- Two of these per prosthetic knee stop the shin softly as it swings straight; 1,000 a year.
- Datum: the flat metal stop face on the knee's head. Each pad sits in a blind pocket in that face, 6 mm across and 5.2 mm deep.
- With the knee straight, a link's arm rests on the pads, 1.8 mm short of the face.
- Body weight then presses the arm fully onto the face. When the weight goes, the pads must push it back.
- The shin arrives with up to 0.2 J, shared by the pair.
- Nothing else holds the pad in, and the pocket opens downward.

Rubber-like material changes shape but hardly changes volume, so room to bulge comes first. The pocket holds 147 mm³. A full 6 mm plug, 7 mm high, would have 198 mm³ and could never be pressed flush. This pad has about 122 mm³: a stem of 4.5 mm, tapering to 4.3 mm, on a 1 mm thick foot.

The height is 7 mm: 5.2 mm of pocket plus the 1.8 mm of travel. The foot is 6.3 mm across, so it grips the 6 mm pocket by itself. It is moulded in TPU of 90 Shore A, with 1° of draft and a 0.5 mm radius where stem meets foot. I estimate 340 N and 0.24 J for the pair at full squeeze, just above the shin's 0.2 J; a first moulding has to confirm it.

CAD program (FreeCAD, mm):

```python
"""Extension pad. Its foot stands on z = 0, the blind end of the pocket; z runs out of the pocket, which is down in the knee, and the stop face lies at z = 5.2."""

import math
import FreeCAD as App
import Part
from FreeCAD import Vector

A = (6, 160)  # head and side links
B = (-12.5, 150.5)  # head and rear link
C = (-10, 121)  # rear link and block
D = (22.5, 70)  # side links, block and lower body
LOCK = 2  # degrees of the head on the side links, half a degree of the whole knee
PAD_X = 7
PAD_D = 6
PAD_SUNK = 5.2
PAD_TIGHT = 0.3
PAD_STEM, PAD_FOOT = 4.5, 1  # 90 Shore A; body weight squeezes the pair by 1.8 mm, to the end of the lock
DRAFT = 1


def swung(point, pivot, angle):
    """A point of the side view, turned about a pivot the way the knee bends."""
    turn = App.Rotation(Vector(0, 0, 1), angle)
    moved = Vector(*pivot) + turn.multVec(Vector(*point) - Vector(*pivot))
    return moved.x, moved.y


def stop_turn():
    """Degrees that the rear link turns on the head, from straight to the end of the lock."""
    def spread(knee):
        reach = math.dist(swung(B, A, knee), D)
        return sum(math.acos((math.dist(B, p) ** 2 + reach**2 - math.dist(p, D) ** 2) / (2 * math.dist(B, p) * reach)) for p in (A, C))
    return math.degrees(spread(0) - spread(-LOCK))


PAD_H = round(PAD_SUNK + (PAD_X - B[0]) * math.tan(math.radians(stop_turn())), 1)


def rounded(*corners):
    """A polygon of corners (x, z, radius), anticlockwise; the radius may be left off."""
    points = [Vector(c[0], 0, c[1]) for c in corners]
    bends = []
    for k, corner in enumerate(corners):
        p = points[k]
        if len(corner) == 2:
            bends.append((p, None, p))
            continue
        radius = corner[2]
        u = (points[k - 1] - p).normalize()
        v = (points[(k + 1) % len(points)] - p).normalize()
        half = u.getAngle(v) / 2
        start = p + u * (radius / math.tan(half))
        middle = p + (u + v).normalize() * (radius / math.sin(half) - radius)
        end = p + v * (radius / math.tan(half))
        bends.append((start, middle, end))
    edges = []
    for (start, middle, end), after in zip(bends, bends[1:] + bends[:1]):
        if middle:
            edges.append(Part.Arc(start, middle, end).toShape())
        edges.append(Part.LineSegment(end, after[0]).toShape())
    return Part.Face(Part.Wire(edges))


def turned(section):
    """Revolves a half section, drawn as (radius, z), about z."""
    return section.revolve(Vector(0, 0, 0), Vector(0, 0, 1), 360)


foot, stem, draft = (PAD_D + PAD_TIGHT) / 2, PAD_STEM / 2, math.tan(math.radians(DRAFT))
pad = turned(rounded((0, 0), (foot, 0), (foot - PAD_FOOT * draft, PAD_FOOT), (stem, PAD_FOOT, 0.5), (stem - (PAD_H - PAD_FOOT) * draft, PAD_H, 0.4), (0, PAD_H)))

result = pad
Part.show(result)
```
